This is the barrel of a water cannon's nozzle: 40 L/s at 8 bar, sound at 10 bar, 100 a year. All positions run forward from its rear face.

- Rear: a steel tail with an M68 × 1.5 thread screws in 15 mm and clamps a spider disc, 66 mm in diameter and 14 thick, which is pressed in.
- The spider's stem carries a baffle in front. Its cone grows from 20 mm diameter at 110 mm to 110 mm diameter at 134 mm. Water must leave as a thin, even sheet along it.
- Outside slides a pattern sleeve of 130.4 mm bore. Its rear end moves from 12 to 42 mm. An actuator pushes it with 500 N, 105 mm off the axis. The joint must be watertight and must not jam.
- A 10 mm bracket for the actuator lies against the body from behind, with four M6 screws on a 110 mm circle and an 88.6 mm hole.

Every surface that matters is round and on one axis, so I turn the body from 6061 bar and anodise it.

The bore steps from the tail's thread to the spider's seat and a 60 mm throat, then opens over the last 50 mm to a 92 mm mouth at 124 mm. There the baffle's cone leaves a 4.6 mm gap, about 1,300 mm². At 40 m/s that passes 40 L/s with a discharge coefficient of 0.77, which is to be tested.

The outside is 130 mm. Two grooves hold 10 mm PTFE bands, 66 mm apart, with an O-ring between them. The off-centre push tilts the sleeve with 500 × 0.105 = 52 N m, so each band takes 0.8 kN, about 0.6 MPa. The rear groove begins at 43.9 mm, so its band stays under the sleeve at full stroke.

Behind, an 88 mm neck 10 mm long centres the bracket, and the shoulder takes its M6 threads. The thick wall makes the body heavy, which I accept for a simple turned part.

The model, in build123d:

```python
"""Nozzle body. z runs forward, and the rear face is at z = 138."""

import math
from build123d import *

def polar(r, angle, about=(0, 0)):
    return (about[0] + r * math.cos(math.radians(angle)), about[1] + r * math.sin(math.radians(angle)))


PITCH = {3: 0.5, 4: 0.7, 5: 0.8, 6: 1, 8: 1.25, 10: 1.5, 12: 1.75, 16: 2}
TAP_DRILL = {3: 2.5, 4: 3.3, 5: 4.2, 6: 5, 8: 6.8, 10: 8.5, 12: 10.2, 16: 14, 20: 18.5, 13.16: 11.8}  # M20 is fine, 1.5
DRILL_POINT = 140
LEAD_IN = 0.5
PLAY = 0.1
BRANCH = 88
NOZZLE_SEAT = 138
TAIL_THREAD = (68, 1.5)
BARREL, BARREL_Z, THROAT, MOUTH = 130, (148, 262), 60, 92
SPIDER = (66, 14)
SLEEVE_BORE, BARREL_SEAL, GUIDE_BAND, GUIDE_BANDS = BARREL + 0.4, 220, (10, 1.5), (182, 248)
BRACKET_BOLTS = 110


def spot(origin, z_dir, x_dir=None):
    return Plane(origin, x_dir=x_dir, z_dir=z_dir).location


def underneath(points, z):
    return [spot((*p, z), (0, 0, -1)) for p in points]


def circle_of(diameter, angles, about=(0, 0)):
    return [polar(diameter / 2, a, about) for a in angles]


def outline(points, plane=Plane.XY):
    face = Face(Wire.make_polygon([(*p, 0) for p in points]))
    return plane * (face if face.normal_at().Z > 0 else -face)


def turned(outside, inside=(), start=0, lead=LEAD_IN):
    """Half section of a turned piece. Steps are (diameter, to z), or (diameter, diameter, to z) for a cone; square outer corners get a lead-in."""
    def run(steps):
        points, z = [], start
        for *d, to in steps:
            points += [(d[0] / 2, z), (d[-1] / 2, to)]
            z = to
        return points
    raw = run(outside) + run(inside or [(0, outside[-1][-1])])[::-1]
    raw = [p for p, q in zip(raw, raw[1:] + raw[:1]) if math.dist(p, q) > 1e-6]
    points = []
    for before, p, after in zip(raw[-1:] + raw[:-1], raw, raw[1:] + raw[:1]):
        come, go = Vector(*p) - Vector(*before), Vector(*after) - Vector(*p)
        size = min(lead, 0.3 * come.length, 0.3 * go.length)
        if p[0] and size > 0.1 and come.normalized().cross(go.normalized()).Z > 0.999:
            points += [tuple(Vector(*p) - come.normalized() * size)[:2], tuple(Vector(*p) + go.normalized() * size)[:2]]
        else:
            points.append(p)
    return outline(points, Plane.XZ)


def cut(tool, places):
    with Locations(*places):
        add(tool, mode=Mode.SUBTRACT)


def tapped(places, d, depth, pitch=None):
    """Blind threads, with the tap drill's run-out and point."""
    core, end = TAP_DRILL[d] / 2, depth + 2.5 * (pitch or PITCH[d])
    point = core / math.tan(math.radians(DRILL_POINT / 2))
    cut(Solid.revolve(outline([(0, 0), (0, -end - point), (core, -end), (core, -depth), (d / 2, -depth), (d / 2, 0)], Plane.XZ), 360, Axis.Z), places)


def groove(z, width, root, outside):
    revolve(outline([(root / 2, z), (outside / 2, z), (outside / 2, z + width), (root / 2, z + width)], Plane.XZ), Axis.Z, mode=Mode.SUBTRACT)


BRACKET_SCREWS = circle_of(BRACKET_BOLTS, range(45, 360, 90))
NOZZLE_START = NOZZLE_SEAT + 15
BARREL_GROOVE, BAND_GROOVE = SLEEVE_BORE - 5.2, SLEEVE_BORE - PLAY - 2 * GUIDE_BAND[1]

rear, front = BARREL_Z
with BuildPart() as body:
    revolve(turned([(BRANCH, rear), (BARREL, front)],
                   [(TAIL_THREAD[0], NOZZLE_START), (SPIDER[0], NOZZLE_START + SPIDER[1]), (THROAT, front - 50), (THROAT, MOUTH, front)], start=NOZZLE_SEAT), Axis.Z)
    groove(NOZZLE_START - 3, 3, 0, TAIL_THREAD[0] + 0.6)
    groove(BARREL_SEAL - 2, 4, BARREL_GROOVE, BARREL + 2)
    for z in GUIDE_BANDS:
        groove(z - 0.1, GUIDE_BAND[0] + 0.2, BAND_GROOVE, BARREL + 2)
    tapped(underneath(BRACKET_SCREWS, rear), 6, 14)

result = body.part
```
